This piece covers the back of one finger's knuckle in an air-driven training glove. A bellows above it pushes with up to 16 N to curl the finger, and the piece must hold its length so that the push becomes a bend.

Measure from the front hoop of the clip behind the knuckle. The root is sewn under the hand's back panel, with about 10 mm of lap behind that hoop. With the hand closed, the finger's back runs straight for about 15 mm, turns 68 degrees at 17 mm radius, and runs straight again. A second clip sits there, its hoops 0.4 mm and 11.4 or 15.4 mm past the bend. Its holding tab, 18 mm wide, is sewn on this piece. The next piece starts 0.7 mm past that clip and needs at least 5 mm of lap. A 12 mm wide loop round the finger is sewn under it there. It is worn against skin. We need 120,000 a year.

The piece must bend freely one way and not stretch much under 16 N. A plain strip of 1.5 mm neoprene does that only if its face is woven nylon, with the warp along the finger. The usual knitted face stretches too far, and must not be ordered for this piece. The finger's back curves in one direction only here, so the strip is cut flat on a steel-rule die and needs no forming. It is drawn bent as it lies on the closed finger.

The width is 20 mm, which leaves 1 mm of cloth on each side of the 18 mm tab. The section is 20 x 1.5 = 30 mm², so the full push gives about 0.5 MPa. Neoprene with a knitted face has a modulus of some 2 MPa, so it would stretch by about a quarter, or 10 mm over the 37 mm between the clips, and much of the push would be lost. A woven face carries the same 0.8 N per mm of width with a few per cent of stretch at most.

Behind the bend it is 25 mm long, which includes the 10 mm root lap. In front it runs 21.5 mm, enough to pass under either clip and still lap the next strip, by 9.4 mm or 5.4 mm. Along its middle the blank is about 68 mm long. One length serves all four fingers.

The model, in build123d:

```python
"""Knuckle sleeve. x runs toward the fingertip, from 0.6 mm in front of the front hoop of the clip behind the knuckle; y points into the finger, z across it."""

import math
from build123d import *

CLOTH = 1.5
STAND_OFF = 10.5  # bellows' centre line over the cloth
KNUCKLE_WAY = (15, 29, 68, 2)
SHORT_NECK = 11
SHOULDER = 0.7
STRIP_W, TONGUE_W, STRIP_LAP = 20, 13, 10  # flat backs over knuckles and middle joints


def sin(a):
    return math.sin(math.radians(a))


def strip_flats(way):
    """Where a strip starts, its straight before the bend, the bend's inner radius, and the straight after it.
    A middle joint's strip starts on top of the knuckle's, where one seam takes both and the band, and ends inside the finger sleeve."""
    if way == KNUCKLE_WAY:
        return -STRIP_LAP, way[0] + STRIP_LAP, way[1] - STAND_OFF - CLOTH, way[3] + SHORT_NECK + STRIP_LAP - CLOTH
    return SHOULDER, way[0] - SHOULDER - 2 * CLOTH / sin(way[2]), way[1] - STAND_OFF, way[3] + SHORT_NECK + 2 * CLOTH


def tongue(stop, start=0.2):
    """What is cut from one side of a strip, so that its end goes into the finger sleeve."""
    return [(start, STRIP_W / 2), (start + (STRIP_W - TONGUE_W) / 2, TONGUE_W / 2), (stop, TONGUE_W / 2)]


way = KNUCKLE_WAY

start, rear, radius, front = strip_flats(way)
with BuildPart() as part:
    with BuildSketch():
        with BuildLine():
            run = PolarLine((start, way[1] - radius - CLOTH / 2), rear, 0)
            bend = JernArc(run @ 1, run % 1, radius + CLOTH / 2, way[2])
            Line(bend @ 1, bend @ 1 + (bend % 1) * front)
        trace(line_width=CLOTH)
    extrude(amount=STRIP_W / 2, both=True)
    if way != KNUCKLE_WAY:
        with BuildSketch(Plane(bend @ 1, x_dir=bend % 1, z_dir=(bend % 1).cross(Vector(0, 0, 1)))):
            Polygon(*tongue(front + 1), (front + 1, STRIP_W), align=None)
            mirror(about=Plane.XZ)
        extrude(amount=CLOTH, both=True, mode=Mode.SUBTRACT)

result = part.part
```
